The upper frame of an outdoor robot has a sloping member on each side, which ties the front post to the mast that carries the head. Four are needed a year.

All distances run along the member from its lower end.

- The frame is built in a 20 x 20 mm grid, with M5 bolts across it.
- The front post's sloped top meets the underside over the first 14 mm.
- The mast stands on the upper side, centred at 280 mm.
- A 3 mm side plate lies against the outer face. M5 bolts come through it at 30, 172 and 400 mm. The first has a nut on the inner face; the other two go on into cross members.
- The member ends at the side plate's peak, 420 mm up.
- Load: half of a 12 kg head, three times over on bumps, or 180 N at the mast.
- The same piece should fit left and right.

Slotted aluminium profile, 20 x 20 mm, suits the frame's grid and needs only a saw and a drill. The strut is a 420 mm length with both ends cut square. The slopes are cut on the post and the mast instead, so this piece has no hand and fits either side.

Three 5.5 mm holes go right through it, at 30, 172 and 400 mm. The mast stands between the holes at 172 and 400 mm, where bolts hold the strut to the side plate; the cross members there only tie the left and right sides together. Over that span of 228 mm, 180 N makes a bending moment of 180 × 0.108 × 0.120 / 0.228 = 10 N m, and the bolted side plate shares it.

The ends are not tapped, because nothing is screwed to them. The slots stay open along the whole length.

The part in build123d (millimetres):

```python
"""Strut."""

from functools import cache
from math import radians, tan
from build123d import *

plate_t = 4
chassis_top = 300
tray_top = chassis_top + plate_t
shell_y = 420
slope = 38
flank_foot_z = 375
apex_y = 138
apex_z = flank_foot_z + (apex_y + shell_y) * tan(radians(slope))
profile_w, frame_x, side_t = 20, 82, 3
frame_out = frame_x + profile_w / 2
front_post_y, rear_post_y, rear_post_top, mast_y = -272, 240, 500, -65
strut_h = 51
strut_y0 = -490
strut_y1 = -70
tongue_z = 850
CLEAR = {2: 2.4, 2.5: 2.9, 3: 3.4, 4: 4.5, 5: 5.5, 6: 6.6, 8: 9, 2.9: 3.3, 4.2: 4.6}
X, Y, Z = Vector(1, 0, 0), Vector(0, 1, 0), Vector(0, 0, 1)
HERE = Location()
HIGH = (Align.CENTER, Align.CENTER, Align.MAX)
PAIR = (1, -1)


def at(x, y, z, out):
    """A place whose z axis points along out."""
    return Location(Plane(origin=(x, y, z), z_dir=out))


def yz(place):
    return place.position.Y, place.position.Z


chest = Pos(0, apex_y, apex_z) * Rot(slope, 0, 0)  # y up the chest's slope, z out of it
struts = [chest * Pos(s * frame_x, strut_y0, strut_h) * Rot(-90, 0, 0) for s in PAIR]
torso_nodes = [yz(chest * Pos(0, y, strut_h)) for y in (-318, -90)] + [(front_post_y, 480), (rear_post_y, rear_post_top - 15), (mast_y, tongue_z - 15)]
torso_bolt_nodes = [yz(chest * Pos(0, -460, strut_h)), (front_post_y, tray_top + 25), (rear_post_y, tray_top + 25), (mast_y, 760)]
head_nodes, head_bolt_nodes = [(mast_y, 1075)], [(mast_y, 910)]
torso_screws, torso_bolts, head_screws, head_bolts = ([at(s * (frame_out + side_t), *node, X * s) for s in PAIR for node in nodes]
    for nodes in (torso_nodes, torso_bolt_nodes, head_nodes, head_bolt_nodes))
breast_bolts = [at(s * frame_x, front_post_y - profile_w / 2 - side_t, z, -Y) for s in PAIR for z in (355, 520)]


def holes(places, d, depth=12, above=0, home=HERE):
    """Plain holes down the z axis of each place; home is where the piece stands."""
    with Locations([home.inverse() * place * Pos(0, 0, above) for place in places]):
        Cylinder(d / 2, depth + above, align=HIGH, mode=Mode.SUBTRACT)


def outline(*corners):
    """A closed outline through (u, v) or (u, v, radius) corners."""
    with BuildSketch() as shape:
        with BuildLine():
            Polyline(*[corner[:2] for corner in corners], close=True)
        make_face()
        for u, v, r in (corner for corner in corners if len(corner) == 3):
            fillet(shape.vertices().sort_by_distance((u, v, 0))[0], r)
    sheet = shape.sketch.face()
    return sheet if sheet.normal_at().Z > 0 else -sheet


slot_side = [(10, 10), (3.1, 10), (3.1, 8.2), (5.5, 8.2), (5.5, 6.6), (2.8, 3.9), (-2.8, 3.9), (-5.5, 6.6), (-5.5, 8.2), (-3.1, 8.2), (-3.1, 10)]
profile_outline = [point for a, b in ((1, 0), (0, 1), (-1, 0), (0, -1)) for point in [(a * u - b * v, b * u + a * v) for u, v in slot_side]]  # 20 x 20, slot 6
profile_bore = 4.2
strut_l = strut_y1 - strut_y0
left_frame_bolts = [bolt for bolt in torso_screws + torso_bolts + head_screws + head_bolts + breast_bolts if bolt.position.X > 0]


def profile_bar(length, home=None, start=0, end=0, threads=()):
    """Slotted profile along z, its ends cut at these slopes; threads are the ends that are tapped M5."""
    with BuildPart() as bar:
        with BuildSketch(Plane.XY.offset(-profile_w)):
            add(outline(*profile_outline))
            Circle(profile_bore / 2, mode=Mode.SUBTRACT)
        extrude(amount=length + 2 * profile_w)
        split(bisect_by=Plane(Rot(start, 0, 0)))
        split(bisect_by=Plane(Pos(0, 0, length) * Rot(end, 0, 0)), keep=Keep.BOTTOM)
        for z in threads:
            holes([at(0, 0, z, Z if z else -Z)], 5, 15)
        if home:
            holes(left_frame_bolts, CLEAR[5], 30, home=home)
    return bar.part


@cache
def make_strut():
    return profile_bar(strut_l, struts[0])


result = make_strut()
```
